- Moving iron of an AC solenoid. It shifts a hydraulic spool through a loose pin.
- Datum: the fixed pole's face, X away from it.
- Slides in a reamed 18 mm bore full of oil, 4 mm to the pole and back.
- Front: a 4 mm push pin bears on its centre and holds it at X 4 at rest.
- Back: the 8 mm head of a hand pin lies at X 25.3. The armature mustn't rest on it, or the spool's own stop won't set the position.
- The coil's iron surrounds the bore from X 18.6 to 22.1. Flux enters there, also when the armature is seated.
- 0.36 mWb peak at 60 Hz; it must let go when the current stops.
- Quantity: 100,000 a year.

Annealed 430 stainless carries the flux and resists rust. It is turned, slotted and ground to 17.84 mm.

A layer of 50 microns of electroless nickel, with at least 11% phosphorus, does two jobs. It is a hard skin to slide on, with 0.06 mm of play left in the bore. It is also non-magnetic, so a small gap remains at the pole and the armature lets go. Nickel with little or no phosphorus is magnetic, and this one turns magnetic when it is hardened by heat, so it is used as plated.

The length is 21 mm. Seated, the back still lies 2.4 mm inside the coil's iron. At rest there is 0.3 mm to the hand pin, of which the nickel takes 0.1 mm.

A plain cylinder would trap oil ahead of it and carry eddy currents round its skin. Two slots 1.5 mm wide deal with both and pass oil through about 19 mm². A 5 mm web stays between them, so the push pin bears on solid metal.

CAD program (CadQuery, mm):

```python
"""Armature."""

import cadquery as cq

ARMATURE_D, ARMATURE_L, ARMATURE_EDGE = 17.84, 21, 0.3  # seated, its back still lies inside the coil's iron
SLOT_W, SLOT_WEB = 1.5, 5  # two slots pass the oil and break eddy currents

slot = (
    cq.Workplane("XY")
    .box(ARMATURE_L, ARMATURE_D, SLOT_W, centered=(False, False, True))
    .translate((0, SLOT_WEB / 2, 0))
)

armature = (
    cq.Workplane("YZ")
    .circle(ARMATURE_D / 2)
    .extrude(ARMATURE_L)
    .edges("%CIRCLE")
    .chamfer(ARMATURE_EDGE)
    .cut(slot)
    .cut(slot.mirror("XZ"))
)

result = armature
```
